Two folding blades pivot on bolts that stand up from a propeller hub. Held at the bottom only, the bolts would bend. This part supports their upper ends.

Datum: the rotor's axis, at the level of the hub's post tops.
- Four posts, 14 mm from the axis and square to each other, take M4 screws from above. Two of them lie on the line of the blade bolts.
- Two M6 blade bolts stand 34 mm from the axis, opposite each other. Each passes through a 12 mm sleeve that ends at the datum level, and its 10.5 mm head must clamp that sleeve.
- Each blade pulls outward with 3.5 kN at full thrust, midway between hub and this part.
- The blades swing underneath. Round each sleeve a plastic washer, 24 mm across and 0.5 mm thick, lies between blade and this part. An O-ring in the blade's root presses it up, so that friction keeps the blade where it is put. Above, there is open air.
- Rain, dust and spray; 33,600 a year.

Half of each blade's pull, 1.75 kN, comes to this upper support, and the two pulls oppose each other. A flat tie between the bolts is therefore the direct answer. It is 3 mm thick and 26 mm wide at its waist, so it bears 1,750 / 78 = 22 MPa. Around the four posts it widens to make up for their holes.

Each bolt passes through a low conical boss that doubles the thickness to 6 mm. That stiffens the plate where the hole weakens it, and gives the head a flat seat for clamping the sleeve.

I die-cast it in A380. Every hole is a clearance hole, 4.3 mm or 6.2 mm at its narrow end, and can be cored with draft, so no drilling follows. A stamped plate would be cheaper but could not have the bosses. The ends taper in beyond the bolts. It is tumbled and painted.

The model, in CadQuery:

```python
"""Hub plate. Its underside, at the brief's datum level, is at z = 99; the blade bolts stand on the y axis."""

import math
import cadquery as cq

HUB_Z, HUB_W, POSTS, PIVOT, PLATE_Z, PIVOT_SEAT = (82, 99), 26, 14, 34, 102, 105
UP = cq.Vector(0, 0, 1)
DOWN = cq.Vector(0, 0, -1)


def tan(degrees):
    return math.tan(math.radians(degrees))


def both(half):
    """A whole outline from its +y half."""
    return half + [(x, -y) for x, y in reversed(half) if y]


def inset(points, by):
    """The outline with every side moved inward."""
    area = sum(a[0] * b[1] - a[1] * b[0] for a, b in zip(points, points[1:] + points[:1]))
    moved = []
    for a, b, c in zip(points[-1:] + points, points, points[1:] + points[:1]):
        u, v = (
            UP.cross(cq.Vector(*q) - cq.Vector(*p)).normalized() * math.copysign(1, area)
            for p, q in ((a, b), (b, c))
        )
        corner = cq.Vector(*b) + (u + v) * (by / (1 + u.dot(v)))
        moved.append((corner.x, corner.y))
    return moved


def ring(points, z, r):
    wire = cq.Wire.makePolygon([cq.Vector(x, y, z) for x, y in points], close=True)
    return wire.fillet2D(r, wire.Vertices())


def slab(points, z0, z1, draft, r):
    """The outline at z0, carried to z1; it narrows by the draft."""
    top = inset(points, abs(z1 - z0) * tan(draft))
    return cq.Workplane(obj=cq.Solid.makeLoft([ring(points, z0, r), ring(top, z1, r)], True))


def peg(at, way, d, length, draft):
    """A cylinder that starts at `at` with diameter d; it narrows by the draft."""
    return cq.Workplane(
        obj=cq.Solid.makeCone(d / 2, d / 2 - length * tan(draft), length, cq.Vector(*at), way)
    )


HUB_BOLTS = [(POSTS, 0), (0, POSTS), (-POSTS, 0), (0, -POSTS)]


def hub_plan():
    tip, w = PIVOT + HUB_W / 2, HUB_W / 2
    half = [(-20, 6), (-w, 20), (-w, tip - 7.6), (-5.4, tip), (5.4, tip), (w, tip - 7.6), (w, 20), (20, 6)]
    return both(half)


plate = slab(hub_plan(), HUB_Z[1], PLATE_Z, 1.5, 8)
for k in (1, -1):
    boss = (
        cq.Workplane("XZ", origin=(0, k * PIVOT, 0))
        .polyline([(0, PLATE_Z), (11.5, PLATE_Z), (10, PLATE_Z + 2.5), (6, PIVOT_SEAT), (0, PIVOT_SEAT)])
        .close()
        .revolve(360, (0, 0), (0, 1))
    )
    plate = plate.union(boss)
    plate = plate.cut(peg((0, k * PIVOT, PIVOT_SEAT), DOWN, 6.2, PIVOT_SEAT - HUB_Z[1], -2))
for x, y in HUB_BOLTS:
    plate = plate.cut(peg((x, y, PLATE_Z), DOWN, 4.3, PLATE_Z - HUB_Z[1], -3))

result = plate
```
